Setting the blade play of a pair of pruners falls to this piece, which screws onto an M6 × 0.5 bolt end standing 7 mm above a flat steel plate. Service staff turn it with a 13 mm spanner and want steps of at most 0.04 mm; then a flat locking piece, 1.5 mm thick, lies on the same plate, engages the rim and is clamped by a screw 22 mm from the bolt's axis, whose 8 mm head rises 4.6 mm above the plate. Vibration and the swing of the jaws must not shift it, in rain and sap; the yearly need is 100,000.

One turn is 0.5 mm, so 20 teeth round the rim make a step 0.025 mm. Teeth, flats and bore all run along the axis, which suits sintered steel: pressed to shape, tapped and painted, with no tooth cutting. I keep the form to plain levels without undercuts. The teeth are 1.6 mm high, a little more than the locking piece, so the piece engages over its full thickness. They measure 21.6 mm across the tips, which leaves about 7 mm to the locking screw's head, and are rounded by 0.6 mm, kind to the die and to fingers. Above them a low cone leads up to a 17 mm boss with two flats 13 mm apart. At 6 mm the nut holds twelve turns of the fine thread and leaves 1 mm of bolt showing. Its top edge is well rounded, because the hand passes over it.

CAD program (CadQuery, mm):

```python
"""Toothed nut."""

import math

import cadquery as cq

THREAD = 6
NUT_TEETH, TOOTH_TIP, TOOTH_ROOT, TOOTH_R, TOOTH_H = 20, 11.2, 9.4, 0.6, 1.6
TOOTH_ANGLE = 360 / NUT_TEETH
FLANGE_D, FLANGE_H, TOOTH_BEVEL, NUT_D, NUT_H, NUT_EDGE, NUT_BLEND = 18.6, 2.3, 1.1, 17, 6, 1.7, 0.7
NUT_FLATS = 13  # for an ISO 272 spanner


def turned(r, angle):
    return r * math.cos(math.radians(angle)), r * math.sin(math.radians(angle))


def teeth(steps):
    """Corners of the nut's teeth, half a pitch a step; even steps are gaps."""
    return [turned(TOOTH_TIP if k % 2 else TOOTH_ROOT, k * TOOTH_ANGLE / 2) for k in steps]


def gear(height):
    return cq.Workplane("XY").polyline(teeth(range(2 * NUT_TEETH))).close().extrude(height).edges("|Z").fillet(TOOTH_R)


def nut_boss(height, inset=0):
    boss = (
        cq.Sketch()
        .circle(NUT_D / 2 - inset)
        .rect(NUT_FLATS - 2 * inset, NUT_D + 1, mode="i")
        .vertices()
        .fillet(2.5 - inset)
        .reset()
    )
    return cq.Workplane("XY").placeSketch(boss).extrude(height)


bore = THREAD

flange = cq.Solid.makeCone(
    FLANGE_D / 2 + TOOTH_BEVEL, FLANGE_D / 2, FLANGE_H - TOOTH_H, pnt=cq.Vector(0, 0, TOOTH_H)
)

nut = (
    nut_boss(NUT_H, 0.2)  # a land for the rim of the punch
    .faces(">Z")
    .edges()
    .fillet(NUT_EDGE)
    .union(nut_boss(NUT_H - NUT_EDGE + 0.3))
    .union(cq.Workplane(obj=flange))
)

# the foot of the boss, inside the flange's rim
foot = cq.selectors.BoxSelector(
    (-NUT_D / 2 - 0.3, -NUT_D / 2 - 0.3, FLANGE_H - 0.1),
    (NUT_D / 2 + 0.3, NUT_D / 2 + 0.3, FLANGE_H + 0.1),
    boundingbox=True,
)
nut = (
    nut.edges(foot)
    .fillet(NUT_BLEND)
    .intersect(gear(NUT_H))
    .union(gear(TOOTH_H))
    .cut(cq.Workplane("XY").circle(bore / 2).extrude(NUT_H))
)

result = nut
```
